At each end of its turn a robot's turntable pushes a sliding dog, and this piece guides the dog and stops it, 800 a year. Measured from the middle of its seat on the base, it is held by two M6 button head screws, their heads 3.3 mm high, at ±33 mm and two 8 mm dowels at ±15 mm; the dog is 24 mm long with a 12 mm buffer at each end, slides on a 10 mm pin 100 mm long whose axis lies 17.1 mm up, needs 16.5 mm of travel either way, and its underside passes 8.2 mm above the seat. The drive can press a buffer with 2.9 kN, the turntable's lug sweeps past 27.5 mm above the seat, and the seat allows 115 mm of length and 12 mm to either side of the screw line.

The dog, its buffers and its travel add up to 24 + 24 + 33 = 81 mm, so the two jaws stand 81 mm apart. A U milled from flat C45 bar, 20 x 101 x 26 mm, gives both jaws and the floor in one piece and clears the lug by 1.5 mm.

Each jaw is 10 mm thick. The push of 2.9 kN acts 9.1 mm above the floor, which makes 26 N m, or about 80 MPa at the jaw's root. The dowels take the same force in shear at 29 MPa, so the screws only clamp.

The floor is 8 mm thick, and the screw heads are sunk 3.5 mm into it so that the dog slides over them. The pin is pressed into holes reamed through both jaws in one pass, which keeps them in line. The block is blackened.

The part in CadQuery (millimetres):

```python
"""Stop block."""

import cadquery as cq

CLOSE_PLAY = 0.02
PIN_GRIP = 0.015
CLEARANCE = {3: 3.4, 4: 4.5, 5: 5.5, 6: 6.6, 8: 9}
COUNTERBORE = {3: 6, 4: 8, 5: 9.5, 6: 11, 8: 16}
STOP_BLOCK = (20, 101, 26)
STOP_JAWS = 81
STOP_FLOOR = 8
STOP_HOLES, STOP_SEAT, STOP_DOWELS, STOP_DOWEL = 33, 4.5, 15, (8, 16)
DOG_PIN = (10, 100)
DOG_PIN_HEIGHT = 17.1

STOP_SCREWS = [(0, s * STOP_HOLES) for s in (-1, 1)]

floor = cq.Workplane("XY", origin=(0, 0, STOP_FLOOR))
end = cq.Workplane("XZ", origin=(0, -STOP_BLOCK[1] / 2, DOG_PIN_HEIGHT))

result = (
    cq.Workplane("XY")
    .box(*STOP_BLOCK, centered=(True, True, False))
    # way of the dog
    .faces(">Z")
    .workplane(origin=(0, 0, 0))
    .rect(40, STOP_JAWS)
    .cutBlind(STOP_FLOOR - STOP_BLOCK[2])
    # screws
    .copyWorkplane(floor)
    .pushPoints(STOP_SCREWS)
    .cboreHole(CLEARANCE[6], COUNTERBORE[6], STOP_FLOOR - STOP_SEAT)
    # dowels
    .copyWorkplane(floor)
    .pushPoints([(0, s * STOP_DOWELS) for s in (-1, 1)])
    .hole(STOP_DOWEL[0] + CLOSE_PLAY)
    # guide pin
    .copyWorkplane(end)
    .hole(DOG_PIN[0] - PIN_GRIP)
)
```
